- Deck and lower tower of a bench washer for laboratory plates; 1,000 a year.
- Datum (mm): rear corner at bench level; x across, y forward, z up.
- Encloses a chassis x 8–270, y 10–360. Tower wall between x 119.5 and 126; through it reach a driver (y 40–206, z 82–88) and 8 mm lift pin (y 138, axis z 103–114).
- Deck top z 76 carries sliding glides, up to 7 N. Below: 8 mm posts x 143, y 37/209/340, whose shoulders carry the deck at z 73 and whose 6 mm necks pass through it; M3 pillars x 258, y 180/320, top z 59.5. M4 pin (243,184).
- Through the deck: hinge block and hoses, x 155.5–252, y 6–35.
- Arm above the deck: x 126–274, y 0–228; as it is raised, its rear edge swings down to z 76.8 near y 15.
- Rear panel, y 4.7: M3 threads (62,157.5), (132,66), (258,66); connectors show up to z 62, at x 12–111 to z 152; the hinge block's screws (163,66), (209,66) go in from behind.
- Tower lid: arc radius 520, crest y -10, z 166; wall 2.5. Bracket under the side: y 16–60, z 6–8.
- Mains inside; spilt buffer stays out.

Buffer will be spilt on the deck with mains voltage beside it, so deck and tower are one moulding without a joint between them. The material is PC-ABS of flame class V0. Walls are 3 mm, and 0.6 degrees of draft frees the tall tower from the mould.

The deck's larger openings have raised edges. A 3 mm kerb runs round the front of the hinge notch, and 1.5 mm collars surround the three post holes. The kerb stops at y 23, because behind it the arm's rear edge swings down to 0.8 mm above the deck. Alone, it would leave the last 23 mm of the notch's sides level with the deck, and spilt buffer could run round the kerb's ends and down beside the hinge block. So a bar 3 mm high and 2 mm thick runs outward from each end at y 23–25, one to the tower's wall and one to the deck's side edge; the arm clears both. The strip of deck behind the bars lies under the arm, lowered or raised. At the front of the tower, where its lid comes down to deck level, a 4 mm lap stands inside the seam.

The driver's slot is 169 x 8 mm and the lift pin's 21 x 10 mm, which leaves at least 1 mm round each moving part. Both face the same way, so one slide in the mould forms them. A second slide forms the rear window.

Two hollow bosses reach down from the deck to the pillars and take threaded inserts. Two pads at the rear lie against the panel.

CAD program (CadQuery, mm):

```python
"""Casing."""

import cadquery as cq
from math import hypot, radians, tan

M3 = 3.4
THIN = 1.5
WIDTH, DEPTH, TOWER_W, SKIRT_Z, DECK_Z = 275, 366, 124, 4, 76
WALL, SKIN, DRAFT, CORNER = 3, 2.5, 0.6, 5
ROOT_R, SHUT_OFF = 0.6, 3.5  # radius at the roots of ribs and bosses; lean of edges where the mould's halves shut on each other
TOWER_SEAM = (-10, 166, 520)
NOTCH, NOTCH_Y, LIP_Z = (155, 252.5), 36, 62
WINDOW = [(12, 0), (12, 152), (111, 152), (111, LIP_Z), (NOTCH[0], LIP_Z), (NOTCH[0], 80), (NOTCH[1], 80), (NOTCH[1], LIP_Z), (263, LIP_Z), (263, 0)]
TOP_X = TOWER_W / 2
PILLARS, PILLAR_H = [(258, 180), (258, 320), (TOP_X, 345)], 50
KERB_H, COLLAR_H, LAP_H, LAP_Y = 3, 1.5, 4, 250  # against spills at the notch, the posts' holes and the tower's seam
FOOT_H = 8
FLOOR_Z = FOOT_H + THIN
PANEL_Y = 4.7
TOP_SCREW = (TOP_X, 157.5)
LIP_SCREWS = [(132, 66), (258, 66)]
BRACKET_Y = (12, 60)
ARM_X = 200
SEAM_GAP = 0.4
PIVOT_Y = 14.5
EAR_R = 8.3
BLOCK_Y = (PIVOT_Y - EAR_R, 25)
BAR_X = 143
BAR_Z = 85
BAR_D = 8
DRIVER_Y = 192
DRIVER_L = 28
DRIVER_T = 6
STROKE = 138
NECK_D = 6
POSTS = [DRIVER_Y - STROKE - (DRIVER_L + NECK_D) / 2, DRIVER_Y + (DRIVER_L + NECK_D) / 2, 340]
LIFT_Y = 138
LIFT_Z = 113
LIFT_D = 8
LIFT_UP = 1
LIFT_DOWN = 10
CARRIER = (ARM_X, 294, BAR_Z - BAR_D / 2)
PIN = (43, -110)


def block(xs, ys, zs):
    return cq.Workplane("XY", origin=(xs[0], ys[0], zs[0])).box(xs[1] - xs[0], ys[1] - ys[0], zs[1] - zs[0], centered=False)


def holes(d, points, z, depth):
    """Cutters for holes that go down from z."""
    return cq.Workplane("XY", origin=(0, 0, z)).pushPoints(points).circle(d / 2).extrude(-depth)


def about(middle, size):
    return middle - size / 2, middle + size / 2


def prism(xs, ys, zs, r=CORNER, inset=0, lean=DRAFT):
    """A block with round corners that narrows from the first z to the second."""
    plan = cq.Sketch().rect(xs[1] - xs[0] - 2 * inset, ys[1] - ys[0] - 2 * inset)
    if r:
        plan = plan.vertices().fillet(max(r - inset, min(r, 2.5))).reset()
    base = cq.Plane(origin=(sum(xs) / 2, sum(ys) / 2, zs[0]), xDir=(1, 0, 0), normal=(0, 0, zs[1] - zs[0]))
    return cq.Workplane(base).placeSketch(plan).extrude(abs(zs[1] - zs[0]), taper=lean)


def under(arc, inset=0):
    """All that lies under an arc of the side view."""
    y, z, r = arc
    return cq.Workplane("YZ", origin=(-100, y, z - r)).circle(r - inset).extrude(500)


def boss(x, y, zs, d=7):
    height = abs(zs[1] - zs[0])
    return cq.Solid.makeCone(d / 2 + height * tan(radians(DRAFT)), d / 2, height, cq.Vector(x, y, zs[0]), cq.Vector(0, 0, zs[1] - zs[0]))


def roofed(body, r):
    """The solid with the edges between its walls and its top rounded."""
    top = body.faces().filter(lambda face: face.normalAt().z > 0.5).edges().vals()
    walls = body.faces().filter(lambda face: abs(face.normalAt().z) < 0.1)
    return walls.edges().filter(lambda edge: edge in top).fillet(r)


def tower_prism(inset=0, r=CORNER):
    return prism((0, TOWER_W), (0, DEPTH), (SKIRT_Z, 190), r, inset)


def deck_prism(inset=0):
    return prism((0, WIDTH), (0, DEPTH), (SKIRT_Z, DECK_Z - inset), inset=inset)


def below_tower_seam(inset=0):
    return under(TOWER_SEAM, inset).union(block((-10, 290), (-10, 390), (0, DECK_Z - inset)))


def on_tower_seam(edge):
    """Whether both ends of an edge lie on the tower's seam."""
    y, z, r = TOWER_SEAM
    return all(
        abs(min(hypot(p.y - y, p.z - z + r) - r, p.z - DECK_Z)) < 0.01
        for p in (edge.startPoint(), edge.endPoint())
    )


def rear_window():
    return (
        cq.Workplane("XZ", origin=(0, PANEL_Y + 1, 0))
        .polyline(WINDOW).close()
        .extrude(40 + PANEL_Y + 1)
        .edges("|Y").edges(">Z").fillet(2)
    )


def wall_slots():
    """The driver's and the lift pin's ways through the tower's wall."""
    driver = (
        cq.Workplane("YZ", origin=(TOWER_W - 6, DRIVER_Y - STROKE / 2, BAR_Z))
        .rect(STROKE + DRIVER_L + 3, DRIVER_T + 2)
        .extrude(200)
        .edges("|X").fillet(1)
    )
    lift = (
        cq.Workplane("YZ", origin=(TOWER_W - 6, LIFT_Y, LIFT_Z + (LIFT_UP - LIFT_DOWN) / 2))
        .slot2D(LIFT_UP + LIFT_DOWN + LIFT_D + 2, LIFT_D + 2, 90)
        .extrude(200)
    )
    return driver.union(lift)


def bracket_notch():
    """The coupling bracket's way under the skirt."""
    height = FOOT_H + 2
    return prism(
        (WIDTH - 5, WIDTH + 40), (BRACKET_Y[0] + 3, BRACKET_Y[1] + 1), (0, height), 0,
        inset=-height * tan(radians(SHUT_OFF)), lean=SHUT_OFF,
    )


lap = tower_prism(SKIN + SEAM_GAP).intersect(below_tower_seam(-LAP_H)).intersect(block((-10, 300), (LAP_Y, 400), (0, 200)))
under_lap = tower_prism(WALL).intersect(below_tower_seam(WALL)).intersect(block((-10, 300), (LAP_Y - WALL, 400), (0, 200)))

# deck and tower
casing = roofed(deck_prism(), 2).union(tower_prism())
casing = casing.edges(cq.selectors.NearestToPointSelector((TOWER_W, DEPTH / 2, DECK_Z))).fillet(WALL / 2)
casing = casing.intersect(below_tower_seam()).union(lap)
casing = (
    casing.edges(cq.selectors.BoxSelector((SKIN, LAP_Y - 1, DECK_Z - 1), (TOWER_W - SKIN, DEPTH - SKIN, 190), boundingbox=True))
    .filter(on_tower_seam)
    .fillet(ROOT_R)
)

# inside and openings
casing = (
    casing.cut(roofed(deck_prism(WALL), WALL / 3))  # a larger radius would sink the deck's edge
    .cut(roofed(under_lap, WALL / 3))
    .cut(tower_prism(WALL + 2))
    .cut(tower_prism(WALL).intersect(block((-10, 300), (-10, LAP_Y), (0, 200))))
    .cut(rear_window())
    .cut(wall_slots())
    .cut(bracket_notch())
    .cut(block(NOTCH, (0, NOTCH_Y), (LIP_Z, DECK_Z + 1)))
)

for x, _ in LIP_SCREWS:  # pads that lie on the rear panel
    casing = casing.union(block(about(x, 8), (2, PANEL_Y), (LIP_Z, DECK_Z - 2)))
casing = casing.cut(cq.Workplane("XZ").pushPoints([TOP_SCREW, *LIP_SCREWS]).circle(M3 / 2).extrude(-PANEL_Y))

# pillars under the deck
for x, y in PILLARS[:2]:
    casing = casing.union(boss(x, y, (DECK_Z - 2, FLOOR_Z + PILLAR_H), 8))
casing = casing.edges(
    cq.selectors.BoxSelector(
        (PILLARS[0][0] - 5, PILLARS[0][1] - 5, DECK_Z - WALL - 0.1),
        (PILLARS[1][0] + 5, PILLARS[1][1] + 5, DECK_Z - WALL + 0.1),
    )
).fillet(ROOT_R)
casing = casing.cut(holes(4, PILLARS[:2], DECK_Z - WALL, 20))

# kerb and collars on the deck
kerb = prism((NOTCH[0] - 2.2, NOTCH[1] + 2.2), (BLOCK_Y[1] - 2, NOTCH_Y + 2.2), (DECK_Z - 1, DECK_Z + KERB_H), 0)
# bars from the kerb's ends to the tower's wall and the deck's side edge; the cut below takes out the middle
kerb = kerb.union(prism((TOWER_W - 2, WIDTH - 1.5), (BLOCK_Y[1] - 2, BLOCK_Y[1]), (DECK_Z - 1, DECK_Z + KERB_H), 0))
kerb = kerb.cut(prism((NOTCH[0] - 0.2, NOTCH[1] + 0.2), (0, NOTCH_Y + 0.2), (DECK_Z + KERB_H, DECK_Z - 1), 0))
casing = casing.union(kerb)
for y in POSTS:
    casing = casing.union(boss(BAR_X, y, (DECK_Z - 1, DECK_Z + COLLAR_H), 10))
casing = casing.cut(holes(NECK_D + 0.5, [(BAR_X, y) for y in POSTS], DECK_Z + COLLAR_H, WALL + COLLAR_H))
casing = casing.cut(holes(4.2, [(CARRIER[0] + PIN[0], CARRIER[1] + PIN[1])], DECK_Z, WALL))

result = casing
```
